Design the upper half of the housing that clamps a rotor motor to the end of a spray drone's arm; 2,000 a year are needed, and they work in pesticide mist. With the datum where the rotor axis crosses the arm's axis, x pointing outward, the arm is a 35 mm tube ending at x = -48, and the lower half meets this one in the plane of the arm's axis, with M3 screws at (-86, ±23.5), (-64, ±23.5) and (25, ±25) and an M4 bolt through the tube at x = -75. The motor's carrier sits 13 mm up on a 50 mm flange, with a 28 mm spigot reaching 3 mm down and four M4 screws on a 40 mm circle at 45° to x, its leads come down at x = 32, its 88 mm rotor turns from 15.5 mm up and draws air in beneath, and it lifts with up to 135 N.

A thin shell with a half-round neck, lugs and screw posts would be slow to mill 2,000 times a year. It is die-cast in A380, parted on the joint face with 2 to 3° draft, then drilled and tapped in a jig and powder coated.

The body is 88 mm across with 2.5 mm walls. Its roof is 3 mm thick where the motor sits and stops at 13 mm, which leaves a 2.5 mm air gap under the rotor. A hole that narrows to 28.2 mm centres the carrier, and a 13 mm hole passes the leads and is then filled with neutral-cure silicone against the mist.

The neck has a 3 mm wall round the tube and reaches to x = -94, so it holds 46 mm of it. There the thrust bends it with 135 N x 94 mm = 13 N m. Along the neck, as far as x = -50, the joint face is set back by 0.2 mm, so that the screws squeeze the tube before the halves can touch. Round the body the face stays flush and closes the housing. The flush face starts round the tube's last 2 mm, because a set-back that ran on to x = -44 would leave a slit past the tube's end on each side, 4 mm long and, with the lower half's own 0.2 mm, 0.4 mm high, where mist could enter. The lower half's designer is asked to end that half's set-back at x = -50 too, or a slit 0.2 mm high stays open on each side, which must be filled with the same silicone. Two posts inside carry the M3 threads at (25, ±25).

The part in CadQuery (millimetres):

```python
"""Upper housing."""

import math
import cadquery as cq

SIDES = (-1, 1)  # the two sides of the arm, -y and +y
PITCH = {3: 0.5}  # ISO metric
CLEAR = {3: 3.4, 4: 4.5}  # ISO 273 medium
TUBE_D = 35
MOTOR_D, HOUSING_TOP, HOUSING_WALL, CAST_DRAFT, GATE_LAND = 88, 13, 2.5, 3, 14
NECK_D, NECK_END, TUBE_END, CLAMP_GAP = 41, -94, -48, 0.2
GAP_END = TUBE_END - 2  # from here on the joint face is flush, and closes round the tube's last 2 mm
CLAMP_SCREWS = [(x, y * 23.5) for x in (-86, -64) for y in SIDES]
RIM_SCREWS = [(25, y * 25) for y in SIDES]
CROSS_BOLT_X = -75
LUG_T = 5
NECK_PAD = 21
MOTOR_SEAT = 3
CARRIER_PILOT = 28
CARRIER_CIRCLE = 40
PHASE_X = 32


def polar(radius, angle):
    return radius * math.cos(math.radians(angle)), radius * math.sin(math.radians(angle))


CARRIER_SCREWS = [polar(CARRIER_CIRCLE / 2, 45 + 90 * k) for k in range(4)]


def drafted(x0, x1, width, height):
    """An upright block on z = 0, centred on y = 0, that narrows upwards."""
    return (
        cq.Workplane("XY", origin=((x0 + x1) / 2, 0, 0))
        .rect(x1 - x0, width)
        .extrude(height, taper=CAST_DRAFT)
    )


def boss(x, y, d, root, tip):
    height = abs(tip - root)
    return cq.Solid.makeCone(
        d / 2 + height * math.tan(math.radians(CAST_DRAFT)),
        d / 2,
        height,
        cq.Vector(x, y, root),
        cq.Vector(0, 0, tip - root),
    )


def housing_form(inset):
    """The outer body of the housing, or the room that lies inset (0 to 1 of the wall) within it."""
    height = HOUSING_TOP - MOTOR_SEAT * inset
    wall, neck = HOUSING_WALL * inset, (NECK_D - (NECK_D - TUBE_D) * inset) / 2
    r = MOTOR_D / 2 - wall
    form = (
        cq.Workplane(obj=boss(0, 0, 2 * (r - height * math.tan(math.radians(CAST_DRAFT))), 0, height))
        .faces(">Z")
        .edges()
        .fillet(3.5 - wall)
    )
    throat = drafted(TUBE_END - 3, -30, 2 * (15 - wall), height)
    ends = drafted(NECK_END - 60 * inset, TUBE_END + 1 + HOUSING_WALL - wall, 2 * NECK_D, NECK_D)
    tube = cq.Workplane("YZ", origin=(-200, 0, 0)).circle(neck).extrude(200).intersect(ends)
    return form.union(throat).union(tube)


inner = HOUSING_TOP - MOTOR_SEAT

lug_x0, lug_x1 = CLAMP_SCREWS[0][0] - 6, CLAMP_SCREWS[-1][0] + 6
lugs = (
    cq.Workplane("XY", origin=((lug_x0 + lug_x1) / 2, 0, 0))
    .placeSketch(cq.Sketch().rect(lug_x1 - lug_x0, 2 * (CLAMP_SCREWS[1][1] + 4.5)).vertices().fillet(4))
    .extrude(LUG_T, taper=CAST_DRAFT)
)

half = (
    housing_form(0)
    .union(lugs)
    .union(boss(CROSS_BOLT_X, 0, 9, 18, NECK_PAD))
    # land for the gate
    .union(cq.Workplane("XY", origin=(MOTOR_D / 2 - 1, 0, 1)).box(2, GATE_LAND, 2))
    .cut(housing_form(1))
)

# posts for the rim screws, narrowing downwards from the ceiling
post_x0, post_x1 = math.hypot(*RIM_SCREWS[0]) - 4.6, MOTOR_D / 2 - 1.8


def post_section(inset):
    return (
        cq.Sketch()
        .rect(post_x1 - post_x0 - 2 * inset, 2 * (4.6 - inset))
        .vertices("<X")
        .fillet(4.4 - inset)
    )


post = (
    cq.Workplane("XY", origin=((post_x0 + post_x1) / 2, 0, 0))
    .placeSketch(
        post_section(inner * math.tan(math.radians(2))),
        post_section(0).moved(cq.Location(cq.Vector(0, 0, inner))),
    )
    .loft(ruled=True)
)
for x, y in RIM_SCREWS:
    half = half.union(post.rotate((0, 0, 0), (0, 0, 1), math.degrees(math.atan2(y, x))))

half = half.cut(boss(0, 0, CARRIER_PILOT + 0.2, HOUSING_TOP, inner))
half = half.cut(cq.Workplane("XY", origin=(GAP_END - 50, 0, 0)).box(100, 100, 2 * CLAMP_GAP))

# screw and cable holes from above
half = (
    half.copyWorkplane(cq.Workplane("XY", origin=(0, 0, LUG_T)))
    .pushPoints(CLAMP_SCREWS)
    .hole(CLEAR[3], LUG_T + 2)
    .copyWorkplane(cq.Workplane("XY", origin=(0, 0, HOUSING_TOP)))
    .pushPoints(CARRIER_SCREWS)
    .hole(CLEAR[4], MOTOR_SEAT + 2)
    .copyWorkplane(cq.Workplane("XY", origin=(PHASE_X, 0, HOUSING_TOP)))
    .hole(13, MOTOR_SEAT + 5)
    .copyWorkplane(cq.Workplane("XY", origin=(CROSS_BOLT_X, 0, NECK_PAD)))
    .hole(4.2, 7)
)

# tapped M3 holes from the joint face: the drilled hole, then its thread
half = (
    half.copyWorkplane(cq.Workplane("XY"))
    .pushPoints(RIM_SCREWS)
    .circle((3 - PITCH[3]) / 2)
    .cutBlind(9.5)
    .copyWorkplane(cq.Workplane("XY"))
    .pushPoints(RIM_SCREWS)
    .circle(3 / 2)
    .cutBlind(7)
)

result = half
```
